Three of these, set round the axis, grip the mandrel of a blind rivet and pull until it breaks.
- Mandrels: 1.8 to 4.0 mm thick, some of them hard steel. The set must open to 4.4 mm.
- Pull: 12 kN on the set, 4 kN on each, toward the rear.
- Outside: a hardened case with a cone of 12 degrees a side, 7.4 mm across at its front mouth and widening to a 13 mm bore. The open set must stay inside that bore.
- Front: a nosepiece tail of 6 mm diameter, ending in a 118 degree cone, spreads the jaws. Its flat tip is up to 4.6 mm across.
- Rear: a sprung pusher with a 118 degree cone, from 5 to 9 mm across, spreads them too. Its travel leaves no more than 15 mm for the jaws' length.
- The jaws lie loose between these three and must stay evenly spaced.
- 30,000 a year.

I make the set from one piece of 42CrMo4. A toothed cone is turned, slit in three like a collet, parted off and hardened to 55 HRC, so three jaws always match.

The bore is 3.6 mm and the slits 1.8 mm wide. Closing the slits moves each jaw in by 1.04 mm, so the set shuts to 1.5 mm, below the thinnest mandrel. The backs are ground with the set shut, so each jaw bears along its middle on every mandrel.

Eleven saw teeth, 0.3 mm deep at 1.08 mm pitch, turn their upright faces to the rear, the way the mandrel is pulled. At 4 kN their roots, 2.5 mm wide, see about 4000 / (11 x 2.5 x 0.58) = 250 MPa in shear. The cups at both ends match the 118 degree cones. The front cup ends in a tooth's root, so the first tooth keeps its full back.

The part in CadQuery (millimetres):

```python
"""Jaw."""

from math import radians, sqrt, tan
import cadquery as cq

TAPER, SPREADER = tan(radians(12)), tan(radians(31))  # the case's cone; the cones that spread the jaws, a drill's point
JAW_L, JAW_TIP_R, JAW_D, JAW_BORE, JAW_SLIT, JAW_CUPS = 14, 3.35, 11.8, 3.6, 1.8, (7.5, 9)
TOOTH_DEPTH, TOOTH_ROOT, TEETH = 0.3, 0.5, 11
JAW_SHUT = JAW_SLIT / sqrt(3)  # each jaw moves in so far until the slits close


def turned(profile):
    """A solid of revolution about z from (radius, z) corners."""
    return (
        cq.Workplane("XZ")
        .polyline(profile)
        .close()
        .revolve(360, (0, 0, 0), (0, 1, 0))
        .rotate((0, 0, 0), (0, 0, 1), 180)
    )


def jaw_bore():
    """From the tip to the rear: cup, sharp saw teeth whose upright faces pull the mandrel, cup."""
    r, front, rear = JAW_BORE / 2, JAW_CUPS[0] / 2, JAW_CUPS[1] / 2
    first = (front - r - TOOTH_DEPTH) * SPREADER - TOOTH_ROOT  # the front cup ends in a root, so the first tooth has its full back
    last = JAW_L - (rear - r) * SPREADER
    pitch = (last - first) / TEETH
    teeth = [(r + dr, first + k * pitch + dz) for k in range(TEETH) for dr, dz in ((0, 0), (TOOTH_DEPTH, 0), (TOOTH_DEPTH, TOOTH_ROOT))]
    return [(front, 0), *teeth[2:], (r, last), (rear, JAW_L)]


# the back is ground with the set shut, so it bears along its middle on every mandrel
back = (
    cq.Workplane(obj=cq.Solid.makeCone(JAW_TIP_R, JAW_TIP_R + JAW_L * TAPER, JAW_L))
    .rotate((0, 0, 0), (0, 0, 1), 180)
    .translate((JAW_SHUT, 0, 0))
)

# one of the three sectors between the slits
sector = (
    cq.Workplane("XY")
    .polyline([(JAW_SHUT, 0), (JAW_SHUT + JAW_D, -JAW_D * sqrt(3)), (JAW_SHUT + JAW_D, JAW_D * sqrt(3))])
    .close()
    .extrude(JAW_L)
)

result = (
    turned([(JAW_D / 2, 0), (JAW_D / 2, JAW_L), *jaw_bore()[::-1]])
    .intersect(back)
    .intersect(sector)
    .clean()
)
```
